- Aircraft's half of a quick release from which a drone's camera gimbal hangs.
- Datum: the parting face, z up.
- Above: a 2.5 mm plate lies on the part at z = 42.5, with four 3.4 mm holes on a 31 mm circle and a 23 mm opening for leads.
- Below: the gimbal has a flat face, a 50 mm bore to centre in, and a dowel 28 mm off the axis that stands 13 mm proud: a 3 mm slotted spring pin, 3.3 to 3.5 mm across where it is free.
- A ring with an M68 × 1.5 thread pulls the halves together. Its lip, 60 mm inside, bears at z = 4. It is slipped on from above.
- An electrical plug sits on the parting face: flange 38 mm, tail 17 mm, two M2.5 screws 15.5 mm either side of the axis, in line with the dowel. The upper plate's four holes lie at 45° to that line.
- Load: 8 kg centred 300 mm below, at 1 g down or sideways.
- Outdoors. 60 a year.

Nearly every interface is round and shares one axis, so this is a turned part in 6061, with its few holes drilled in a jig.

The flange is 65 mm across and 4 mm thick. It passes inside the ring's thread and offers the lip a seat from 60 mm outward. Below it a 49.9 mm pilot, 3 mm long, centres the gimbal in its 50 mm bore and surrounds the plug. The dowel needs a loose hole, because it only sets the angle. The usual 3.4 mm for a 3 mm screw or pin is too tight: the spring pin can be 3.5 mm across at its free end, 0.1 mm too much. So the hole is 3.8 mm, at least 0.3 mm wider than the pin; its edge still lies just inside the lip's seat, 29.9 mm off the axis against 30 mm.

The neck is 37 mm outside and 25 mm inside at both ends, where 6 mm of wall holds the M3 and M2.5 threads. Between them it is waisted to 30 mm, which saves about 20 g. At 1 g sideways the waist sees 78 N × 0.33 m = 26 N m, or 19 MPa.

The part in CadQuery (millimetres):

```python
"""Release post."""

import math
import cadquery as cq

PITCH = {2.5: 0.45, 3: 0.5, 4: 0.7, 12: 1.75}  # ISO metric coarse
DOWEL_HOLE = 3.8  # loose round the gimbal's dowel, a 3 mm ISO 8752 spring pin, up to 3.5 across where it is free
LEAD = 0.5  # lead-in of bores and spigots
BODY_Z = 685  # middle of the aircraft's body, above the ground
BODY_H = 56  # between the plates
PLATE_T = 1.5
DECK_Z = BODY_Z - BODY_H / 2  # upper face of the bottom plate
BELLY_Z = DECK_Z - PLATE_T
HANGER_L = 30
HANGER_Z = BELLY_Z - HANGER_L  # where the rubber mounts stand, under the body
DAMPER_H = 15
FLOAT_Z = HANGER_Z + DAMPER_H  # underside of the plate that lies on this part
POST_D, POST_BORE, POST_PCD, POST_FLANGE, POST_FLANGE_T = 37, 25, 31, 65, 4
POST_WAIST, POST_END = 30, 11
RELEASE_PILOT = 50
RELEASE_BOSS = 14
RELEASE_DOWEL = 28
MATE_SCREWS, MATE_TAP = [(POST_PCD / 2, 0), (-POST_PCD / 2, 0)], 5.5
CAP_SCREW = 2.5
DRIVE_L = 53
PAN_Z = 531


def tapped(work, points, d, depth):
    """Blind tapped holes, whose core drill goes three pitches deeper."""
    return (
        work.pushPoints(points).hole(d, depth)
        .pushPoints(points).hole(d - PITCH[d], depth + 3 * PITCH[d])
    )


def ring_of(pcd, count=4, start=45):
    return [(pcd / 2 * math.cos(a), pcd / 2 * math.sin(a)) for a in (math.radians(start + k * 360 / count) for k in range(count))]


RELEASE_Z = PAN_Z + DRIVE_L + RELEASE_BOSS  # where the gimbal comes off
POST_H = FLOAT_Z - RELEASE_Z

pilot = RELEASE_PILOT - 0.1
post = (
    cq.Workplane("XZ")
    .polyline([
        (POST_BORE / 2, POST_H - LEAD), (POST_BORE / 2 + LEAD, POST_H),
        (POST_D / 2 - LEAD, POST_H), (POST_D / 2, POST_H - LEAD),
        (POST_D / 2, POST_H - POST_END), (POST_WAIST / 2, POST_H - POST_END),
        (POST_WAIST / 2, POST_END), (POST_D / 2, POST_END),
        (POST_D / 2, POST_FLANGE_T),
        (POST_FLANGE / 2 - LEAD, POST_FLANGE_T), (POST_FLANGE / 2, POST_FLANGE_T - LEAD),
        (POST_FLANGE / 2, 0), (pilot / 2, 0),
        (pilot / 2, -3 + LEAD), (pilot / 2 - LEAD, -3),
        (pilot / 2 - 2.5, -3), (pilot / 2 - 2.5, 0),
        (POST_BORE / 2 + LEAD, 0), (POST_BORE / 2, LEAD),
    ])
    .close()
    .revolve(360, (0, 0), (0, 1))
)

top = cq.Workplane("XY", origin=(0, 0, POST_H))
post = tapped(post.copyWorkplane(top), ring_of(POST_PCD), 3, 7)

flange = cq.Workplane("XY", origin=(0, 0, POST_FLANGE_T))
post = post.copyWorkplane(flange).pushPoints([(RELEASE_DOWEL, 0)]).hole(DOWEL_HOLE, POST_FLANGE_T)

underside = cq.Workplane(cq.Plane(origin=(0, 0, 0), xDir=(1, 0, 0), normal=(0, 0, -1)))
post = tapped(post.copyWorkplane(underside), MATE_SCREWS, CAP_SCREW, MATE_TAP)

result = post
```
